Under the thin deck of a diving model boat, a cross member must pass the deck's screw loads into a saddle on the hull. Heights are measured down from the deck's top at this station; the deck falls 0.8 degrees aft.

- Deck skin: 1.55 thick, half width 71 at its rim, which lies at 20.8, sides leaning in 7 degrees and meeting the top in a round of 9 mm outside radius, with 9 mm holes at 48 mm each side of the centre.
- Saddle: 110 wide and 9 thick, top at 12, with M3 threaded inserts at ±48.
- Deck frame: top face at 19.3, with a rail 8 wide along each side.
- Leads up to 3 mm thick cross within 20 mm of the centre, about 6 down. Trapped air must also get past.

The skin must not be squeezed by the screws. If someone lifts the boat by its deck, each screw sees 25 N. Wet, sunlit, five a year.

Screws clamped on a 1.55 mm skin would dent it. So the beam carries two 8.8 mm bosses that stand up through the deck's holes, flush with its top. They hold the countersunk heads, and solid material runs from there down to the saddle, 12 mm below.

The beam is 12 mm thick and follows the inside of the skin with a 0.1 bond gap. Outside the saddle its ends reach down as legs to the frame. They straddle the saddle with 0.3 of play a side, which places the deck sideways.

A 76 x 6 window through the middle passes leads and air. It leaves a strip about 2 mm high above and 2.4 below.

ASA stands sunlight, and the bosses show in the deck. It is printed on its side, so the layers lie along the beam and the thin strips run unbroken across it.

The part in CadQuery (millimetres):

```python
"""Aft beam, drawn in its place in the boat: x runs aft from the nose, y to starboard, z up from the keel.

The deck's top at this station, x = 410, lies at z = 165.8; the brief's heights are measured down from there.
"""

from math import cos, radians, sin, tan
import cadquery as cq

HULL_D = 140
GLUE = 0.1
SADDLES = (192, 410)
SADDLE_W = 110
DECK_SCREW_Y = 48
BEAM_T, BEAM_H, BEAM_BOSS_D, BEAM_WAY, BEAM_WAY_DOWN = 12, 12, 9, (76, 6, 2), 6.6  # heights from the top of the deck
PARALLEL_END, HALF_BEAM = 362, 72
WAIST_ARC = (1290, 8)  # radius, angle
SEAM_Z, DECK_Z, SHEER = 145, 171.5, 0.8  # rim of the deck, its top at the nose, its fall aft in degrees
DECK_DRAFT, SHOULDER_R = 7, 9
DECK_WALL = 1.55
FRAME_Z = 140.5
FRAME_T = 6
SIDES = (-1, 1)
FAR = 1000  # beyond the boat


def deck_z(x):
    return DECK_Z - x * tan(radians(SHEER))


ON_DECK = cq.Plane(
    origin=(0, 0, DECK_Z),
    xDir=(cos(radians(SHEER)), 0, -sin(radians(SHEER))),
    normal=(sin(radians(SHEER)), 0, cos(radians(SHEER))),
)


def waist(inset, z):
    """The deck's plan along the waist, drawn that much inside its rim."""
    radius, angle = WAIST_ARC

    def rim(turned, side):
        a = radians(turned)
        return (
            PARALLEL_END + (radius - inset) * sin(a),
            side * (HALF_BEAM - radius + (radius - inset) * cos(a)),
        )

    return (
        cq.Workplane("XY", origin=(0, 0, z))
        .moveTo(*rim(0, -1))
        .threePointArc(rim(angle / 2, -1), rim(angle, -1))
        .lineTo(*rim(angle, 1))
        .threePointArc(rim(angle / 2, 1), rim(0, 1))
        .close()
    )


def deck_room(wall):
    """The room under a deck skin of that thickness, along the waist."""
    below = 2
    inset = wall / cos(radians(DECK_DRAFT)) - below * tan(radians(DECK_DRAFT))
    above = cq.Workplane(ON_DECK).workplane(offset=-wall).rect(2 * FAR, 2 * FAR).extrude(HULL_D)
    return (
        waist(inset, SEAM_Z - below)
        .extrude(DECK_Z - SEAM_Z + below + 1, taper=DECK_DRAFT)
        .cut(above)
        .faces(">Z")
        .edges("not |Y")
        .fillet(SHOULDER_R - wall)
    )


x = SADDLES[1]

screws = [(x, s * DECK_SCREW_Y) for s in SIDES]

beam = (
    cq.Workplane("XY", origin=(x, 0, FRAME_Z + FRAME_T))
    .box(BEAM_T, 2 * HALF_BEAM, DECK_Z - FRAME_Z - FRAME_T, centered=(True, True, False))
    .intersect(deck_room(DECK_WALL + GLUE))
)

opening = (
    cq.Workplane(ON_DECK)
    .workplane(offset=-BEAM_H)
    .center(x, 0)
    .rect(2 * BEAM_T, SADDLE_W + 0.6)
    .extrude(-HULL_D)
)

# way for air and leads
way_w, way_h, way_r = BEAM_WAY
way = (
    cq.Workplane("XY")
    .box(2 * BEAM_T, way_w, way_h)
    .edges("|X")
    .fillet(way_r)
    .translate((x, 0, deck_z(x) - BEAM_WAY_DOWN))
)

beam = beam.cut(opening).cut(way)

bosses = (
    cq.Workplane(ON_DECK)
    .pushPoints(screws)
    .circle(BEAM_BOSS_D / 2 - GLUE)
    .extrude(-2 * DECK_WALL)
)
beam = beam.union(bosses)

# clearance holes for ISO 10642 heads
screw_d = 3
result = (
    beam.copyWorkplane(cq.Workplane(ON_DECK))
    .pushPoints(screws)
    .cskHole(screw_d * 1.1, 2 * screw_d * 1.12, 90, depth=BEAM_H + 1)
)
```
